Design the fixed block that ends the shoulder's travel in both directions on a palletizing robot; one per robot, 300 a year. Datum is the shoulder axis and the face of the reducer's flange, on which the block lies. Angles count from the block's own centre line.

Two of the flange's M10 screws, at radius 155 mm and ±7.5°, are free for it. The reducer's body has a radius of 141 mm. Outside it the turret has a pocket 100.2 mm wide that ends 204.1 mm from the axis and is about 20 mm deep, with 8 mm radii in its outer corners. The arm sweeps past 34 mm above the flange. At ±17° the block carries replaceable plugs, 20 mm in diameter with 8 mm stems 9 mm long, centred at radius 155 mm and 22 mm up. Each may be pushed tangentially with 107 kN, and once, in a runaway, with about 430 kN.

107 kN in shear is too much for two M10 screws, so the block needs a tail that leans on the turret. I mill it from C45 bar, 32 mm high, which leaves 2 mm under the sweeping arm.

The inner side follows a 143 mm radius, 2 mm clear of the reducer. The two ends are cut along the radii at ±17°, so each plug sits square to its blow. Behind them the block becomes a straight tail, 100 mm wide, reaching out to 204 mm. A push on one end runs through the block to the pocket's opposite wall, over about 30 × 20 mm: some 180 MPa. A runaway's 430 kN would make about 720 MPa and dent the wall, so that case is to be tested. The tail's outer corners have 10 mm radii.

The M10 screws only hold the block down, but that is real work. The push comes 22 mm up, 12 mm above the middle of the wall's height, and tips the block with 107 kN × 12 mm = 1.3 kN·m. The screws stand 30 and 70 mm from the edge on which it tips, and the farther one holds more: 1.3 kN·m × 70 / (30² + 70²) mm, about 15.5 kN, friction left out. A runaway makes that 5.2 kN·m and about 62 kN, and an M10 of class 8.8 yields at 37 kN. So the screws must be of class 12.9, which yield at about 63 kN. That leaves almost nothing in hand, so the runaway test must look at them too. Their heads are sunk 11 mm so that the arm passes over them. The plug holes are 8 mm, 10 mm deep, drilled and reamed in a jig because they enter slanted faces.

The part in CadQuery (millimetres):

```python
"""Shoulder stop."""

import math
import cadquery as cq

CLEARANCE = {3: 3.4, 4: 4.5, 5: 5.5, 6: 6.6, 8: 9, 10: 11, 12: 13.5, 14: 15.5, 16: 17.5}
COUNTERBORE = {5: 10, 6: 11, 8: 14, 10: 18, 12: 20, 16: 26}
RV2_BOLT_R = 155
RV2_BOLTS = 24
J2_STOP_SPAN = 17
J2_STOP_IN = 143
J2_STOP_END = 204
J2_STOP_W = 100
J2_STOP_H = 32
J2_STOP_CORNER = 10
J2_STOP_SINK = 11
J2_PLUG_Z = 22
J2_PLUG_STEM = 8
J2_PLUG_SUNK = 10


def polar(radius, angle):
    return radius * math.cos(math.radians(angle)), radius * math.sin(math.radians(angle))


def drill_point(diameter, angle=140):
    return diameter / 2 / math.tan(math.radians(angle / 2))


def drilled(diameter, depth, angle=140):
    return (
        cq.Workplane("XZ")
        .moveTo(0, 0)
        .lineTo(diameter / 2, 0)
        .lineTo(diameter / 2, -depth)
        .lineTo(0, -depth - drill_point(diameter, angle))
        .close()
        .revolve(360, (0, 0, 0), (0, 1, 0))
    )


J2_STOP_HOLES = [polar(RV2_BOLT_R, way * 180 / RV2_BOLTS) for way in (1, -1)]
J2_STOP_CORNERS = [polar(J2_STOP_IN, J2_STOP_SPAN), (J2_STOP_W / 2 / math.tan(math.radians(J2_STOP_SPAN)), J2_STOP_W / 2), (J2_STOP_END, J2_STOP_W / 2)]

inner, side, end = J2_STOP_CORNERS
stop = (
    cq.Workplane("XY")
    .moveTo(*inner)
    .lineTo(*side)
    .lineTo(*end)
    .lineTo(end[0], -end[1])
    .lineTo(side[0], -side[1])
    .lineTo(inner[0], -inner[1])
    .threePointArc((J2_STOP_IN, 0), inner)
    .close()
    .extrude(J2_STOP_H)
    .edges("|Z and >X")
    .fillet(J2_STOP_CORNER)
)
stop = (
    stop.faces(">Z")
    .workplane(origin=(0, 0, 0))
    .pushPoints(J2_STOP_HOLES)
    .cboreHole(CLEARANCE[10], COUNTERBORE[10], J2_STOP_SINK)
)
for way in (1, -1):
    stop = stop.cut(
        drilled(J2_PLUG_STEM, J2_PLUG_SUNK, 118)
        .rotate((0, 0, 0), (1, 0, 0), -way * 90)
        .translate((RV2_BOLT_R, 0, J2_PLUG_Z))
        .rotate((0, 0, 0), (0, 0, 1), way * J2_STOP_SPAN)
    )

result = stop
```
